Two fixed steel pins, 2.99 mm thick with 0.2 mm chamfers, carry the gears of a servo, and the upper end of each needs a firm seat in a glass-filled nylon cover; that makes 40,000 seats a year. Measured upward from the face against which the gears run, the pin enters by 3.0 mm, the cover's boss of 8.8 mm diameter begins at 0.3 mm, and its blind hole, 5.94 mm in diameter, ends at 3.3 mm. A stall pushes the more heavily loaded pin sideways with about 480 N, the gears rub lightly on the lower face in grease, and the cover with both seats is lowered over the standing pins.

Nylon alone would carry the 480 N on a 3 mm pin at 480 / (3 × 2.6) = 62 MPa and creep, and the gear centres would drift. A brass bush of 6 mm outside diameter halves the pressure on the plastic to about 31 MPa and still leaves the boss a wall of 1.4 mm.

The bore is 3.00 mm, a snug fit on the 2.99 mm pin, with a 0.2 mm countersink that finds the pin as the cover comes down. A flange 7 mm across and 0.3 mm thick rests on the boss. It sets the depth when the bush is pressed in, and gives the gears a metal face to run against.

The length over all is 3.2 mm, which stays 0.1 mm short of the hole's end, so the flange always seats first. A 0.3 mm chamfer leads the bush into the cover, where an interference of 0.06 mm holds it, and a knurl on the shank keeps its grip when the nylon relaxes. Brass C360 turns fast from bar and runs well against steel.

CAD program (CadQuery, mm):

```python
"""Pin bush."""

import cadquery as cq

LEAD_IN = 0.3
PIN_CHAMFER = 0.2
bore, d, h, flange_d = 3, 6, 3.2, 7  # knurled on the shank, which is drawn plain
BUSH_FLANGE_H = 0.3

shank = cq.Workplane("XY").circle(d / 2).extrude(h).faces(">Z").edges().chamfer(LEAD_IN)

result = (
    cq.Workplane("XY")
    .circle(flange_d / 2)
    .extrude(BUSH_FLANGE_H)
    .union(shank)
    .faces("<Z")
    .workplane(origin=(0, 0, 0))
    .cskHole(bore, bore + 2 * PIN_CHAMFER, 90)
)
```
